We need the hard filling of a mains plug. It surrounds the wired poles and ties the cable to the front housing. Depths are from the plug's front rim, on its axis.

- Front: the housing's spigot, 21.5 x 15 mm, from 21.5 to 24 mm, with a groove 1.2 mm wide and deep at its root across both long faces.
- Poles: blade pads and terminals from 24 to 36.1 mm. The lower two pads reach 9.5 mm either side of centre as far back as 30.6 mm. The upper pole stays within 5 mm of centre.
- PVC-insulated cores, 4 mm, curve from the crimps into an 11 mm jacket that starts at 46.5 mm.
- Outside: a soft PVC body is moulded over it, 30.6 x 22.6 mm to 49.5 mm, then 17 mm round to 54.5 mm, then a slotted flex relief on the PVC jacket to 71 mm. Leave that body at least 1.5 mm of wall, and key it.

A 133 N cable pull must not reach the crimps. Flame-retardant; 50,000 a year.

The melt touches PVC insulation, so I choose flame-retardant PP, which is moulded cooler than most stiff plastics. It goes in as an insert moulding.

The block is 24 x 17.5 mm, which puts 1.25 mm round the spigot and fills its two grooves. There the pull gives 133 / (2 x 1.2 x 21.5) = 2.6 MPa. Towards the rear the block narrows to 19 mm. A 13.4 mm sleeve then runs to 52.5 mm and grips 6 mm of jacket. PP doesn't bond to PVC, so the sleeve holds only by shrinking on, which can't be counted on for 133 N. The soft body must carry the pull: it fuses to the jacket from 52.5 to 71 mm, at 133 / (π x 11 x 18.5) = 0.21 MPa, a little more at its slots, and hauls on the block through the recesses. A poor fusion would load the crimps, so the first mouldings need a pull test at 133 N.

A solid block would sink in its thick flanks. Recesses 2.6 mm wide at 5.2 mm pitch core them out, and the soft body flows in and is keyed. There are four on each side of the upper face but three below, because the lower blade pads occupy the fourth place. A 9 mm pocket thins the free room beside the upper crimp. The block's sides lean 1° from a middle parting.

The part in FreeCAD (millimetres):

```python
"""Plug inner mould."""

import FreeCAD as App
import Part
from FreeCAD import Vector
from math import asin, atan2, cos, pi, radians, sin, sqrt, tan

SOFT_DRAFT = 1
POLE_PITCH, EARTH_OFFSET = 13, 8
BLADE_T = 2
PAD_W, PAD_L, PAD_R, RIVET_D, RIVET_HEAD, RIVET_CROWN = 6, 6.6, 1, 2, 3.5, 1.2
SHROUD_W, SHROUD_L = 33, 21.5
SPIGOT_W, SPIGOT_H, SPIGOT_R, SPIGOT_END, KEY_GROOVE = 21.5, 15, 1, 24, 1.2
RIVET_Y, PAD_END = SPIGOT_END + PAD_L / 2, SPIGOT_END + PAD_L
CABLE_D, CORE_D, LAY_R = 11, 4, 2.35
WIRE_D = 2.05  # 65 strands, 2.3 across, as one wire of the same 3.3 mm2
STRIPPED = 1
STRAIGHT = 0.4
FILLER_L = 3
STRIP, CRIMP_R, WALL, NOTCH_L, BARREL_L, WIRE_LIFT = 0.8, 1.1, 0.9, 1.5, 4, 1.05
CRIMP_W = 2 * CRIMP_R + STRIP
LOBE_R = 0.4  # B crimp, 4.6 wide and 3.1 high
FOLD_R = 2 * STRIP
LEAF_W = 5.8
BOX_W = LEAF_W + 2 * (FOLD_R + STRIP)
FLOOR_X = STRIP - BOX_W / 2  # the inside of a tail's back
WIRE_X = FLOOR_X + WIRE_LIFT
PLUG_CRIMP_Y = PAD_END + NOTCH_L
BARREL_END = PLUG_CRIMP_Y + BARREL_L
CORE_W, SLEEVE_D, CORE_EDGE_R, RECESS_W, RECESS_PITCH, RECESS_X = 24, 13.4, 2, 2.6, 5.2, 6.4
CORE_H, SHOULDER_Y, SHOULDER_R = 17.5, 36, 6
BACK_W, BACK_Y, BACK_R = 19, 47.5, 3
SLEEVE_END = 52.5
FIRST_ROW, ROWS = 33.2, 3
POCKET_X, POCKET_START, POCKET_END = 3.2, 31.5, 40.5
JACKET, CABLE_END = 46.5, 71
LEFT = App.Placement(Vector(-POLE_PITCH / 2, 0, -EARTH_OFFSET / 2), App.Rotation(Vector(0, 1, 0), 180))
RIGHT = App.Placement(Vector(POLE_PITCH / 2, 0, -EARTH_OFFSET / 2), App.Rotation())
EARTH = App.Placement(Vector(0, 0, EARTH_OFFSET / 2), App.Rotation())
POLES = [LEFT, RIGHT, EARTH]
LAY = [210, -30, 90]
SEAT = Vector(-PAD_W / 2 - FLOOR_X - CRIMP_R, 0, (CRIMP_W - BLADE_T) / 2)  # the pad's edge lies along the terminal's fold, so that it can't swivel


def rod(d, y0, y1):
    return Part.makeCylinder(d / 2, y1 - y0, Vector(0, y0, 0), Vector(0, 1, 0))


def edges_along(box, axis):
    return [e for e in box.Edges if e.Curve.Direction.cross(axis).Length < 1e-6]


def outline(runs):
    """A closed wire through corners (one point each) and arcs (three points each)."""
    edges = []
    for run, following in zip(runs, runs[1:] + runs[:1]):
        if len(run) == 3:
            edges.append(Part.Arc(*run).toShape())
        edges.append(Part.makeLine(run[-1], following[0]))
    return Part.Wire(edges)


def brick_plan(z):
    """The block's outline at height z, its sides and back set in by the draft."""
    inset = z * tan(radians(SOFT_DRAFT))
    tilt = atan2((CORE_W - BACK_W) / 2, BACK_Y - SHOULDER_Y)
    shoulder = Vector(CORE_W / 2 - SHOULDER_R, SHOULDER_Y - SHOULDER_R * tan(tilt / 2), z)
    back = Vector(BACK_W / 2 - BACK_R * tan((pi / 2 - tilt) / 2), BACK_Y - BACK_R, z)
    half = [[Vector(CORE_W / 2 - inset, SHROUD_L, z)]]
    for centre, r, a, b in ((shoulder, SHOULDER_R, 0, tilt), (back, BACK_R, tilt, pi / 2)):
        half.append([centre + Vector(cos(t), sin(t), 0) * (r - inset) for t in (a, (a + b) / 2, b)])
    return outline(half + [[Vector(-p.x, p.y, p.z) for p in run[::-1]] for run in half[::-1]])


def brick():
    """A drafted block with rounded edges and a square front."""
    top = CORE_H / 2
    form = Part.makeLoft([brick_plan(0), brick_plan(top)], True, True)
    rim = [e for e in form.Edges if e.CenterOfMass.z > top - 0.01 and e.CenterOfMass.y > SHROUD_L + 0.01]
    form = form.makeFillet(CORE_EDGE_R, rim)
    return form.fuse(form.mirror(Vector(0, 0, 0), Vector(0, 0, 1)))


def slot(a, b):
    """A slot with its ends' centres at a and b, which widens upwards from the parting plane."""
    along = (b - a).normalize()
    across = Vector(-along.y, along.x, 0)
    sections = []
    for z in (0, CORE_H):
        r = RECESS_W / 2 + z * tan(radians(SOFT_DRAFT))
        p, q = a + Vector(0, 0, z), b + Vector(0, 0, z)
        sections.append(
            outline(
                [
                    [q - across * r, q + along * r, q + across * r],
                    [p + across * r, p - along * r, p - across * r],
                ]
            )
        )
    return Part.makeLoft(sections, True, True)


def recesses(start):
    """The flanks' slots above the parting plane."""
    x = RECESS_X + RECESS_W / 2
    rows = [FIRST_ROW + i * RECESS_PITCH for i in range(start, ROWS)]
    return Part.makeCompound(
        [slot(Vector(s * x, y, 0), Vector(s * (x + CORE_W), y, 0)) for y in rows for s in (1, -1)]
    )


def core_form():
    pocket = slot(
        Vector(POCKET_X, POCKET_START + RECESS_W / 2, 0),
        Vector(POCKET_X, POCKET_END - RECESS_W / 2, 0),
    )
    # recesses core out the flanks and key the body; the earth's side has room for a row more, and a pocket
    return (
        brick()
        .fuse(rod(SLEEVE_D, BACK_Y - CORE_EDGE_R, SLEEVE_END))
        .cut(recesses(-1))
        .cut(recesses(0).mirror(Vector(0, 0, 0), Vector(0, 0, 1)))
        .cut(pocket)
    )


def spigot():
    length = SPIGOT_END - SHROUD_L
    form = Part.makeBox(SPIGOT_W, length, SPIGOT_H, Vector(-SPIGOT_W / 2, SHROUD_L, -SPIGOT_H / 2))
    form = form.makeFillet(SPIGOT_R, edges_along(form, Vector(0, 1, 0)))
    for s in (1, -1):  # the inner mould locks into these
        corner = Vector(-SHROUD_W / 2, SHROUD_L, s * SPIGOT_H / 2 - KEY_GROOVE)
        form = form.cut(Part.makeBox(SHROUD_W, KEY_GROOVE, 2 * KEY_GROOVE, corner))
    return form


def make_rivet():
    grip, r = BLADE_T + STRIP, RIVET_HEAD / 2
    dome = (r**2 + RIVET_CROWN**2) / (2 * RIVET_CROWN)
    half = asin(r / dome) / 2
    x, z = dome * sin(half), RIVET_CROWN - dome + dome * cos(half)
    top, bottom = Vector(0, 0, RIVET_CROWN), Vector(0, 0, -grip - RIVET_CROWN)
    shank = [
        Vector(r, 0, 0),
        Vector(RIVET_D / 2, 0, 0),
        Vector(RIVET_D / 2, 0, -grip),
        Vector(r, 0, -grip),
    ]
    edges = [Part.Arc(top, Vector(x, 0, z), shank[0]).toShape()]
    edges += [Part.makeLine(a, b) for a, b in zip(shank, shank[1:])]
    edges += [Part.Arc(shank[-1], Vector(x, 0, -grip - z), bottom).toShape(), Part.makeLine(bottom, top)]
    return Part.Face(Part.Wire(edges)).revolve(Vector(0, 0, 0), Vector(0, 0, 1), 360)


def barrel():
    """The closed barrel's outside, a B."""
    x, edge, fold = FLOOR_X + CRIMP_R, CRIMP_W / 2 + STRIP, CRIMP_R + STRIP
    lobe, lobe_z = LOBE_R + STRIP, CRIMP_W / 2 - LOBE_R
    cleft = sqrt(lobe**2 - lobe_z**2)
    flat, diagonal = edge - fold, fold * sqrt(0.5)

    def at(px, pz):
        return Vector(px, PLUG_CRIMP_Y, pz)

    profile = Part.Wire(
        [
            Part.Arc(at(x, edge), at(x - diagonal, flat + diagonal), at(x - fold, flat)).toShape(),
            Part.makeLine(at(x - fold, flat), at(x - fold, -flat)),
            Part.Arc(at(x - fold, -flat), at(x - diagonal, -flat - diagonal), at(x, -edge)).toShape(),
            Part.Arc(at(x, -edge), at(x + lobe, -lobe_z), at(x + cleft, 0)).toShape(),
            Part.Arc(at(x + cleft, 0), at(x + lobe, lobe_z), at(x, edge)).toShape(),
        ]
    )
    return Part.Face(profile).extrude(Vector(0, BARREL_L, 0))


def pole_room():
    """The room that a blade's pad, its rivet and its terminal take."""
    pad = Part.makeBox(PAD_W, PAD_L, BLADE_T, Vector(-PAD_W / 2, SPIGOT_END, -BLADE_T / 2))
    upright = edges_along(pad, Vector(0, 0, 1))
    pad = pad.makeFillet(PAD_R, [e for e in upright if e.CenterOfMass.y > RIVET_Y])

    strip = Part.makeBox(PAD_W, PAD_L, STRIP, Vector(-PAD_W / 2, SPIGOT_END, -BLADE_T / 2 - STRIP))
    upright = edges_along(strip, Vector(0, 0, 1))
    strip = strip.makeFillet(PAD_R, [e for e in upright if e.CenterOfMass.x > 0])

    # cut out whole here, though in the mould the melt also fills the terminals' channels
    trough = Part.makeBox(
        STRIP + CRIMP_R + WALL,
        PLUG_CRIMP_Y - SPIGOT_END,
        CRIMP_W + 2 * STRIP,
        Vector(FLOOR_X - STRIP, SPIGOT_END, -CRIMP_W / 2 - STRIP),
    )
    lengthwise = edges_along(trough, Vector(0, 1, 0))
    trough = trough.makeFillet(CRIMP_R + STRIP, [e for e in lengthwise if e.CenterOfMass.x < FLOOR_X])

    wire = rod(WIRE_D, BARREL_END, BARREL_END + STRIPPED).translated(Vector(WIRE_X, 0, 0))
    terminal = trough.fuse(barrel()).fuse(wire).translated(SEAT)
    rivet = make_rivet().translated(Vector(0, RIVET_Y, BLADE_T / 2))
    return pad.fuse(strip).fuse(terminal).fuse(rivet).removeSplitter()


def in_jacket(k, y):
    return Vector(LAY_R * cos(radians(LAY[k])), y, LAY_R * sin(radians(LAY[k])))


def lead(k):
    """Pole k's core: straight from its crimp, in two arcs into the jacket, and on through the flex relief."""
    y = BARREL_END + STRIPPED
    start, turn = (POLES[k].multVec(SEAT + Vector(WIRE_X, at, 0)) for at in (y, y + STRAIGHT))
    middle, entry = (turn + in_jacket(k, JACKET)) * 0.5, in_jacket(k, JACKET)
    # the first arc leaves along Y; the second is the first turned half round about the middle
    ahead = Vector(0, 1, 0)
    span = (middle - turn).Length
    chord = (middle - turn) * (1 / span)
    bend = turn + (chord + ahead) * (span / (2 * (1 + chord.dot(ahead))))
    path = Part.Wire(
        [
            Part.makeLine(start, turn),
            Part.Arc(turn, bend, middle).toShape(),
            Part.Arc(middle, middle * 2 - bend, entry).toShape(),
            Part.makeLine(entry, in_jacket(k, CABLE_END)),
        ]
    )
    profile = Part.Wire([Part.makeCircle(CORE_D / 2, start, ahead)])
    return path.makePipeShell([profile], True, False, 1)


core = core_form().cut(spigot())

room = pole_room()
for pole in POLES:
    room.Placement = pole
    core = core.cut(room)

core = core.cut(rod(CABLE_D, JACKET, CABLE_END)).cut(rod(2 * LAY_R, JACKET - FILLER_L, JACKET))
for k in range(3):
    core = core.cut(lead(k))

result = core.removeSplitter()
Part.show(result)
```
